- The metal core of a 10 mm pneumatic piston. It joins piston, magnet and rod, and takes the blow at the top of the stroke.
- Measured from its lower end: a plastic piston is moulded round the first 7.0 mm and must not slip or leak.
- A ring magnet, 9 × 6 × 2.5 mm, sits from 7.0 to 9.5 mm and is glued on. It is brittle and must never be struck.
- From above comes a rod with an M2.5 × 0.45 stud, 4.8 mm long, and a 3.1 mm shoulder, tightened with 0.25 N m.
- The only access for tightening is from below, up a 10 mm bore.
- At the top of the stroke it meets a flat plastic bush with a 3.6 mm bore.
- Loads at 8 bar: 63 N up, 55 N down. Air must not pass through it.

Thread, socket and groove all lie on one axis, so the hub is turned from free-cutting C360 brass, tapped from the head and broached.

A groove, 3.6 mm across and 1.5 mm wide, and the 5.9 mm head lock the moulded piston. The head also centres the magnet in its 6 mm hole. At 9.7 mm the hub stands 0.2 mm above the magnet, so the hub meets the bush and the magnet never does. Its flat spreads 63 N over about 14 mm², or 5 MPa.

The M2.5 thread is blind, 5.5 mm deep, for the 4.8 mm stud. Below, a socket for a 2.5 mm hexagon key is 1.6 mm deep. Nearly 0.9 mm of solid brass is left between the two drillings, so no air passes. The full thread ends where the outer groove begins, so only the narrower core drilling runs on inside the thinned part.

The model, in CadQuery:

```python
"""Piston hub."""

import math
import cadquery as cq

SEAL_GROOVE_W = 2.1
TURNED_EDGE = 0.3
PISTON_LAND = 1.2
PISTON_TAIL_L = 2.5
MAGNET_T = 2.5
MAGNET_ROOM = 0.2  # under the hub's stop face
PISTON_GROOVE_Z = PISTON_TAIL_L + PISTON_LAND
PISTON_L = PISTON_GROOVE_Z + SEAL_GROOVE_W + PISTON_LAND
HUB_D = 4.5
HUB_HEAD_D = 5.9
HUB_EDGE = 0.2
HUB_GROOVE_D = 3.6
HUB_GROOVE_Z = 2.7
HUB_GROOVE_W = 1.5
HUB_THREAD_L = 5.5
HUB_DRILL_L = 6.2
SOCKET_AF = 2.5
SOCKET_L = 1.6
SOCKET_DRILL_L = 2
HUB_L = PISTON_L + MAGNET_T + MAGNET_ROOM
STUD_D = 2.5
STUD_PITCH = 0.45
STUD_CORE = STUD_D - STUD_PITCH
DRILL_POINT = 118


def point_length(d):
    """Length of a twist drill's point."""
    return d / 2 / math.tan(math.radians(DRILL_POINT / 2))


def half_section(points, plane="XZ"):
    """Half the section of a round piece or hole, from (diameter, height) pairs."""
    return cq.Workplane(plane).polyline([(d / 2, z) for d, z in points]).close()


def hub_skin():
    """The hub's outside, as far as the piston covers it."""
    groove_top = HUB_GROOVE_Z + HUB_GROOVE_W
    return [(HUB_D, 0), (HUB_D, HUB_GROOVE_Z), (HUB_GROOVE_D, HUB_GROOVE_Z), (HUB_GROOVE_D, groove_top), (HUB_D, groove_top), (HUB_D, PISTON_L)]


e, thread_end, drill_end = HUB_EDGE, HUB_L - HUB_THREAD_L, HUB_L - HUB_DRILL_L
hub = half_section([
    (0, SOCKET_DRILL_L), (SOCKET_AF, SOCKET_DRILL_L), (SOCKET_AF, TURNED_EDGE), (SOCKET_AF + 2 * TURNED_EDGE, 0), *hub_skin(),
    (HUB_HEAD_D, PISTON_L), (HUB_HEAD_D, HUB_L - e), (HUB_HEAD_D - 2 * e, HUB_L),
    (STUD_D, HUB_L), (STUD_D, thread_end), (STUD_CORE, thread_end), (STUD_CORE, drill_end), (0, drill_end - point_length(STUD_CORE)),
]).revolve(360, (0, 0, 0), (0, 1, 0))
socket = cq.Workplane("XY").polygon(6, SOCKET_AF / math.cos(math.pi / 6)).extrude(SOCKET_L)

result = hub.cut(socket)
```
